Design the front right rotor arm of a 538 g folding drone, 30,000 a year. It turns by hand about an upright axis between two lugs with bores of 8.1 mm above and 10.3 mm below; measured from the lower lug's top face, a 0.2 mm washer under the upper lug leaves 10.05 mm of height. Two stops end its swing of 117.3 degrees: folded, one meets the arm 6.3 mm to the side of its centreline and 12 mm out; open, the other meets it 6.1 mm to the other side and 4 mm out. The motor's axis lies 93.2 mm out. Its base is 18 mm across, takes three M2 screws on a 12 mm circle, and sits 11.75 mm above the same face; its 23.5 mm bell turns above. A spring 6.4 mm across and a keyed, toothed disc 7.2 mm across go into the root from below. Seven thin wires run from motor, lamp and leg to the upper lug and must not be bent by folding. They are laid in from below, and a glued lid then closes the arm. A leg is screwed under the motor; its foot, 98 mm out, takes 15 N in a hard landing.

The landing makes 15 N x 98 mm = 1.5 N m at the hinge, which asks for a deep, stiff section in glass-filled nylon. I mould the arm as a channel open below, 11.4 mm wide with 1.2 mm walls. The wires drop in, and the lid turns it into a closed box.

The root carries its own journals, 8 and 10.2 mm across, so there is no pin. The upper one is hollow, 4.6 mm, and slotted toward the arm: the wires rise on the hinge's axis and only twist. From below, a 7.5 mm bore with two key slots takes the disc and the spring.

At the far end a round pod, 24.4 mm across at its foot, holds the motor on a 1.8 mm deck sunk 3.6 mm under the rim. Small pads on the root's sides meet the hinge's stops. Two cross ribs stiffen the channel's roof.

CAD program (CadQuery, mm):

```python
"""Front right arm, drawn as the left one and mirrored at the end. x runs out from the hinge's axis;
z = 0 is the root's underside, 0.15 mm above the lower lug's top face."""

import math
import cadquery as cq

SIDES = (-1, 1)
RIB = 1.1  # a rib, at its free edge
DRAFT = 0.6  # ribs, bosses and hidden walls
GAP = 0.1  # between mouldings that meet
SMALL_PILOT = 1.15
SMALL_BOSS = 3.2
ROOT, ROOT_H, ROOT_R = 5.7, 9.9, 3.5  # half width, height, corner
STOP_PAD = 0.4
STOP_X = 12.2
UPPER_JOURNAL = 8
LOWER_JOURNAL = 10.2
JOURNAL_TOP = 12
JOURNAL_BOTTOM = -2.7
LEAD_IN = 0.3
WIRE_BORE = 4.6
WIRE_SLOT = 3.8
WIRE_FLOOR = 6.3
CAM_BORE = 7.5
CAM_FLOOR = -3
CAM_RISE = 1.1
CAM_DISC = 1
CAM_KEY, CAM_KEY_R, CAM_KEY_H = 1.8, 4.2, 3.6  # the keys are in their slots before the spring is squeezed
CAM_FLANK = 20
CAM_BITE = 13
SPRING_L = 5.4
FRONT = dict(length=93.2, folded=3.7, bottom=2.5, top=15.2, crest=11.1, neck=10.6, leg=15)
REAR = dict(length=95.5, folded=1.1, bottom=-4.4, top=7.1, crest=10.4, neck=3.6, leg=21)
ARM_WALL, ARM_FLAT, ARM_RAMP = 1.2, 13.3, 17.5
POD_R, POD_DRAFT, DECK, DECK_T = 12.2, 1.2, 3.6, 1.8  # radius at the bottom; the motor's seat lies DECK under the rim
CAP_CHORD, CAP_H = 5.6, 2  # stepped seam of the leg's cap
LEG_SCREWS = [(4.4, s * 7.2) for s in SIDES]
SCREW_PAD = 2.3  # height of the pads that sink the heads in covers and caps
COVER_SCREWS, ARM_RIBS = (26, 72), (36, 60)
POD_BLEND = 1.5
POD_BLEND_OFF = 3
LENS_X, LENS_L, LENS_H = 48, 10.5, 1.7
MOTOR_BOLT_R, MOTOR_BOLTS = 6, (0, 120, 240)  # M2 on a 12 circle
LEAD_R = 7.6  # where the leads leave the windings
ALONG_Y = cq.Location(cq.Plane.named("ZX"))  # sketch in z and x


def tan(degrees):
    return math.tan(math.radians(degrees))


def polar(r, degrees):
    return r * math.cos(math.radians(degrees)), r * math.sin(math.radians(degrees))


def rect(u0, u1, v0, v1, r=0):
    return [(u0, v0, r), (u1, v0, r), (u1, v1, r), (u0, v1, r)]


def outline(corners, z=0, inset=0):
    """A closed wire at height z through corners (u, v) or (u, v, radius), moved inward by inset."""
    points = [cq.Vector(c[0], c[1], z) for c in corners]
    sense = math.copysign(1, sum(p.cross(q).z for p, q in zip(points, points[1:] + points[:1])))
    turns = []
    for k, corner in enumerate(corners):
        back = (points[k - 1] - points[k]).normalized()
        on = (points[(k + 1) % len(points)] - points[k]).normalized()
        half, middle = back.getAngle(on) / 2, (back + on).normalized()
        move = inset * math.copysign(1, on.cross(back).z * sense)
        p = points[k] + middle * (move / math.sin(half))
        r = corner[2] - move if len(corner) > 2 and corner[2] else 0
        turns.append((p + back * (r / math.tan(half)), p + middle * (r / math.sin(half) - r), p + on * (r / math.tan(half))))
    edges = []
    for turn, after in zip(turns, turns[1:] + turns[:1]):
        if (turn[0] - turn[2]).Length > 1e-6:
            edges.append(cq.Edge.makeThreePointArc(*turn))
        if (turn[2] - after[0]).Length > 1e-6:
            edges.append(cq.Edge.makeLine(turn[2], after[0]))
    return cq.Wire.assembleEdges(edges)


def slab(corners, start, end, draft=0):
    """An outline extruded from start to end, narrowing by its draft."""
    return cq.Solid.makeLoft([outline(corners, start), outline(corners, end, abs(end - start) * tan(draft))], True)


def post(u, v, d, start, end, draft=0):
    """A round boss or hole, d across at start, narrowing by its draft."""
    height = abs(end - start)
    base, way = cq.Vector(u, v, start), cq.Vector(0, 0, math.copysign(1, end - start))
    if draft:
        return cq.Solid.makeCone(d / 2, d / 2 - height * tan(draft), height, base, way)
    return cq.Solid.makeCylinder(d / 2, height, base, way)


def turned(profile):
    """A profile of (radius, z) revolved about z."""
    wire = outline(profile).moved(cq.Location(cq.Plane.named("XZ")))
    return cq.Solid.revolve(wire, [], 360, cq.Vector(0, 0, 0), cq.Vector(0, 0, 1))


def group(solids):
    return cq.Workplane("XY").add(solids)


def cam_height(arm):
    """Where the sliding cam's disc stands when the arm is folded."""
    return CAM_FLOOR + CAM_RISE * (2 - (CAM_BITE - arm["folded"]) / CAM_FLANK) + 0.01


def spring_seat(arm):
    return cam_height(arm) + CAM_DISC + SPRING_L


def underside(arm, x):
    """Height of the arm's lower edge, which runs straight from the root to the pod."""
    return arm["bottom"] * min(max((x - ARM_FLAT) / (arm["length"] - POD_R - 1 - ARM_FLAT), 0), 1)


def arm_plan(arm, inset=0.0, start=-ROOT):
    y, end = ROOT - inset, arm["length"]
    r = ROOT_R if start < 0 else 0
    half = [(start, y, r), (end - 17, y, 16), (end - 7, y + 3.4)]
    return [(x, -v, *more) for x, v, *more in half] + half[::-1]


def arm_profile(arm, inset=0.0):
    """The arm from the side, in z and x."""
    end, bend = arm["length"], arm["length"] - POD_R - 1
    top = [(ROOT_H, -8), (ROOT_H, ARM_FLAT + 0.5, 3), (arm["crest"], ARM_RAMP, 5), (arm["neck"], bend, 40), (arm["neck"], end)]
    low = -10 if inset else 0
    return [(z - inset, x, *r) for z, x, *r in top] + [(arm["bottom"] + low, end), (arm["bottom"] + low, bend), (low, ARM_FLAT), (low, -8)]


def pod_place(arm):
    """The pod's axis, turned so that x points to the leg."""
    return cq.Location((arm["length"], 0, 0), (0, 0, 1), -arm["leg"])


def lens_place(arm):
    slope = math.degrees(math.atan2(underside(arm, LENS_X + 1) - underside(arm, LENS_X), 1))
    return cq.Location((LENS_X, 0, underside(arm, LENS_X)), (0, 1, 0), -slope)


def arm_notches(arm):
    """Open toward the lower edge: for the lamp's lens and the leg's cap."""
    lens = cq.Solid.makeBox(LENS_L + 2 * GAP, 3, LENS_H + 1.05, cq.Vector(-LENS_L / 2 - GAP, -ROOT - 1, -1))
    cap = slab(rect(CAP_CHORD - 0.2, 15, -15, 15), arm["bottom"] - 1, arm["bottom"] + CAP_H, 4)
    return [lens.moved(lens_place(arm)), cap.moved(pod_place(arm))]


def wire_passage():
    """From the arm's channel over the spring's seat, and up through the upper journal.."""
    top = JOURNAL_TOP + 1
    return [post(0, 0, WIRE_BORE, WIRE_FLOOR, top, -DRAFT), slab(rect(0, ROOT + 0.6, -WIRE_SLOT / 2, WIRE_SLOT / 2, 0.5), WIRE_FLOOR, top, -DRAFT)]


def journal(d, start, end):
    return (
        cq.Workplane("XY", origin=(0, 0, start))
        .circle(d / 2)
        .extrude(end - start)
        .faces(">Z" if end > start else "<Z")
        .chamfer(LEAD_IN)
    )


def arm_part(arm):
    end, bottom, top = arm["length"], arm["bottom"], arm["top"]
    low, seat = min(bottom, 0), top - DECK
    inner, pod = POD_R - ARM_WALL, pod_place(arm)

    # the channel and the room under the motor
    room = (
        cq.Workplane(obj=slab(arm_plan(arm, ARM_WALL, ROOT), low - 0.5, 14, DRAFT))
        .intersect(slab(arm_profile(arm, ARM_WALL), -15, 15).moved(ALONG_Y))
        .cut(post(end, 0, 2 * POD_R + 0.2, seat - DECK_T, 20))
        .union(post(end, 0, 2 * inner, bottom, seat - DECK_T, POD_DRAFT))
        .cut(group([post(x, 0, SMALL_BOSS, underside(arm, x) + SCREW_PAD, 15, -DRAFT) for x in COVER_SCREWS]))
        .cut(group([slab(rect(x - RIB / 2, x + RIB / 2, -8, 8), underside(arm, x) + 7.2, 15, -DRAFT) for x in ARM_RIBS]))
    )
    for x, y in LEG_SCREWS:
        room = room.cut(group([
            post(x, y, SMALL_BOSS, bottom + SCREW_PAD, seat, -DRAFT).moved(pod),
            slab(rect(x - 1.3, x + 1.3, y, y * 1.6), bottom + SCREW_PAD, seat, -DRAFT).moved(pod),
        ]))

    body = cq.Workplane(obj=slab(arm_plan(arm), low, 14, DRAFT)).intersect(slab(arm_profile(arm), -15, 15).moved(ALONG_Y))
    tops = [f for f in body.faces().vals() if f.normalAt().z > 0.5]
    top_edges = [e for f in tops for e in f.Edges()]
    rim = [e for e in top_edges if sum(e.isSame(o) for o in top_edges) == 1 and e.Center().x < end - 7.1]
    body = body.newObject(rim).fillet(0.8)
    body = body.union(post(end, 0, 2 * POD_R, bottom, top, POD_DRAFT))

    # the blend into the pod is turned about an axis nearer the arm, so that it runs out toward both sides
    r, neck = POD_R - POD_BLEND_OFF - (arm["neck"] - bottom) * tan(POD_DRAFT), arm["neck"]
    blend = turned([(r - 1, neck - 0.3), (r + 2.5 * POD_BLEND, neck - 0.3), (r + 0.4, neck + 0.3, 2),
                    (r - 0.4, neck + POD_BLEND + 0.5), (r - 1, neck + POD_BLEND + 0.5)])
    blend = blend.moved(cq.Location((end - POD_BLEND_OFF, 0, 0)))
    body = body.union(cq.Workplane(obj=blend).intersect(slab(arm_plan(arm, 0.9), neck - 1, top, 10)))

    # meets the clevis when open
    body = body.union(slab(rect(3.4, 9, -ROOT - STOP_PAD - 0.04, -ROOT + 1), 0, ROOT_H - 0.9, 0.5))
    # and when folded
    shut = STOP_X * (tan(arm["folded"]) - tan(REAR["folded"]))
    body = body.union(slab(rect(STOP_X - 1.8, STOP_X + 0.6, ROOT - 1, ROOT + shut), 0, ROOT_H - 0.9, 0.5))

    body = (
        body.union(journal(UPPER_JOURNAL, ROOT_H, JOURNAL_TOP))
        .union(journal(LOWER_JOURNAL, 0, JOURNAL_BOTTOM))
        .cut(room)
        .cut(post(end, 0, 2 * (inner - 0.3), top, seat, 1))
        .cut(group(arm_notches(arm)))
    )

    # the detent's bore, the wires' passage, and the holes in the motor's seat
    key_slot = rect(-CAM_KEY / 2 - 0.1, CAM_KEY / 2 + 0.1, -CAM_KEY_R - 0.12, CAM_KEY_R + 0.12)
    body = body.cut(group([
        post(0, 0, CAM_BORE, JOURNAL_BOTTOM, spring_seat(arm), 0.5),
        slab(key_slot, JOURNAL_BOTTOM, CAM_KEY_H, 0.5),
    ]))
    body = body.cut(group(wire_passage()))
    holes = [post(*polar(MOTOR_BOLT_R, a), 2.2, seat - DECK_T, seat) for a in MOTOR_BOLTS] + [post(0, 0, 5, seat - DECK_T, seat)]
    holes += [post(x, y, SMALL_PILOT, bottom, seat - 0.5) for x, y in LEG_SCREWS]
    holes.append(slab(rect(-LEAD_R - 2, -LEAD_R + 1.4, -2.6, 2.6, 1), seat - DECK_T - 0.1, seat))
    body = body.cut(group([hole.moved(pod) for hole in holes]))
    return body.cut(group([post(x, 0, SMALL_PILOT, underside(arm, x), underside(arm, x) + 6.2) for x in COVER_SCREWS]))


part = arm_part(FRONT)

result = part.mirror("XZ")
```
